A sealed transformer tank vents itself between 34 and 69 kPa through a small outdoor valve, which can also be pulled open by hand; this is the valve's housing. It sits in a G 3/8 port 13 mm deep, whose outer face is the datum, on a bonded seal of 17.28 mm bore, 23.8 outside and 2.03 thick. A poppet with an 18 mm flange stops 15 mm outside the datum and carries a 12 x 1.5 mm O-ring and a 13.4 mm lip behind it; its 4 mm stem slides 4 mm, a spring of 7.4 mm bore and 9 outside pushes against the housing 26 mm inside the datum, a nut on the stem ends the lift at 34 mm inside, and a rain cap of 23 mm bore reaches back to 11 mm outside, on 400 units a year.

The valve may stand shut for years and must then slide freely, so I turn the body from brass, which doesn't rust.

The O-ring closes in a conical seat, 15.5 mm at the mouth and narrowing at 30° to the axis into a 14 mm throat. The cone centres the poppet as it shuts, and the flat face round it stops the flange.

The stem runs in a 4.1 mm reamed guide. A 7 mm sleeve carries this guide on inside the spring, to 12.3 mm in all, and its end stops the nut. The open poppet droops about 0.4 mm; with only the 4.3 mm within the body it would be 1 mm.

Gas enters by four 6 mm holes, 113 mm² together, just behind the port. It passes 91 mm² round the stem and leaves between the 19 mm spout and the cap through 132 mm². The narrowest place is at the seat: at full lift the end of the poppet's 3 mm long lip stands 1 mm outside the mouth, which leaves about 80 mm² between them.

A 17.1 mm spigot centres the bonded seal under the collar.

The part in CadQuery (millimetres):

```python
"""Relief valve body. z = 0 is the face that the spring pushes on, 26 mm inside the port's outer face; +z points out of the tank."""

import math
import cadquery as cq


def tan(degrees):
    return math.tan(math.radians(degrees))


PIPE_D = 16.66
VALVE_L, VALVE_THREAD, VALVE_COLLAR, VALVE_COLLAR_UP, VALVE_FLATS = 41, (14, 23), (25, 8), 28, (22, 6)
VALVE_NOSE_D, VALVE_NECK_D, VALVE_SPOUT_D = 14.2, 14.6, 19
VALVE_SPIGOT = (17.1, 1.8)  # centres the bonded seal
VALVE_GUIDE, VALVE_BORE, VALVE_INLET, VALVE_THROAT = (4.1, 6.5), 11.5, (6, 10), (14, 9)  # diameter and length or place
VALVE_SLEEVE = (7, 8)  # carries the guide on inside the spring, so that the open poppet droops 0.5 at the most
VALVE_MOUTH_D, VALVE_CONE = 15.5, 30  # the conical seat


def turned_valve_body():
    start, end = VALVE_THREAD
    nose, crest, neck, collar, spout = (d / 2 for d in (VALVE_NOSE_D, PIPE_D, VALVE_NECK_D, VALVE_COLLAR[0], VALVE_SPOUT_D))
    under, over = VALVE_COLLAR_UP, VALVE_COLLAR_UP + VALVE_COLLAR[1]
    spigot, step = VALVE_SPIGOT[0] / 2, under - VALVE_SPIGOT[1]
    guide, bore, throat, mouth = (d / 2 for d in (VALVE_GUIDE[0], VALVE_BORE, VALVE_THROAT[0], VALVE_MOUTH_D))
    sleeve, tail = VALVE_SLEEVE[0] / 2, -VALVE_SLEEVE[1]
    body = (
        cq.Workplane("XZ")
        .polyline([(0, tail), (sleeve - 0.5, tail), (sleeve, tail + 0.5), (sleeve, 0), (nose - 0.5, 0), (nose, 0.5),
                   (nose, start), (crest, start + crest - nose), (crest, end), (neck, end), (neck, step), (spigot, step), (spigot, under),
                   (collar, under), (collar, over - 0.5), (collar - 0.5, over), (spout, over), (spout, VALVE_L - 0.5), (spout - 0.5, VALVE_L), (0, VALVE_L)])
        .close()
        .revolve(360, (0, 0), (0, 1))
    )
    passage = (  # stem guide, passage, throat and seat
        cq.Workplane("XZ")
        .polyline([(0, tail), (guide, tail), (guide, VALVE_GUIDE[1] - (bore - guide) / tan(59)), (bore, VALVE_GUIDE[1]), (bore, VALVE_L - VALVE_THROAT[1]),
                   (throat, VALVE_L - VALVE_THROAT[1]), (throat, VALVE_L - (mouth - throat) / tan(VALVE_CONE)), (mouth, VALVE_L), (0, VALVE_L)])
        .close()
        .revolve(360, (0, 0), (0, 1))
    )
    return body.cut(passage)


flats, height = VALVE_FLATS
body = turned_valve_body().cut(
    cq.Workplane("XY", origin=(0, 0, VALVE_COLLAR_UP + VALVE_COLLAR[1] - height))
    .rarray(1, 2 * flats, 1, 2)
    .box(flats, flats, height, centered=(True, True, False))
)
for plane in ("XZ", "YZ"):  # the gas comes in here
    body = body.cut(
        cq.Workplane(plane, origin=(0, 0, VALVE_INLET[1]))
        .circle(VALVE_INLET[0] / 2)
        .extrude(VALVE_COLLAR[0], both=True)
    )

result = body
```
